A grapple's data plate needs a firm backing in a sheltered place on the welded head, where two 12.7 mm steel ears spread from each other in a 72 degree V. The backing bridges the V with its rear face 86 mm out from the line where the ears' faces meet, and has 184 mm of height on the ears' faces, from the tops of the pivot bosses that stand 30 mm out from them up to the ears' sloping top edges. It carries an aluminium plate of 116 × 82 mm on four 3 mm rivets, spaced 102 × 68 mm, outdoors and among knocks; 120 a year.

The V fixes the width: 86 mm out, its faces stand 2 × 86 × tan 36° = 125 mm apart. I make the piece 124.6 mm wide, so it drops in with about 0.1 mm a side and its two upright edges can be welded to the ears.

The height is free. At 96 mm it leaves a 7 mm border above and below the data plate.

S355 plate of 4.76 mm welds readily to the thick ears and gives the rivets a solid seat. The outline is laser-cut with 2 mm corners. The four 3.1 mm rivet holes are narrower than the plate is thick, so they are drilled afterwards.

The part in CadQuery (millimetres):

```python
"""Plate carrier."""

from math import radians, sin, tan
import cadquery as cq

TINES = 5
PITCH = 360 / TINES
HEAVY = 12.7
THIN = 4.76
EAR_IN = 62  # from a tine's middle plane to the inner face of its ears
EAR_OUT = EAR_IN + HEAVY
CARRIER_R = 213
CARRIER_H = 96
CARRIER_W = 2 * (CARRIER_R - EAR_OUT / sin(radians(PITCH / 2))) * tan(radians(PITCH / 2)) - 0.2
RIVET_PITCH = (102, 68)
RIVET_HOLE = 3.1
width = CARRIER_W
height = CARRIER_H
thickness = THIN
corner = 2

plate = (
    cq.Workplane("XY")
    .rect(width, height)
    .extrude(thickness)
    .edges("|Z")
    .fillet(corner)
    .faces(">Z")
    .workplane(origin=(0, 0, thickness))
    .rarray(*RIVET_PITCH, 2, 2)
    .hole(RIVET_HOLE)
)

result = plate
```
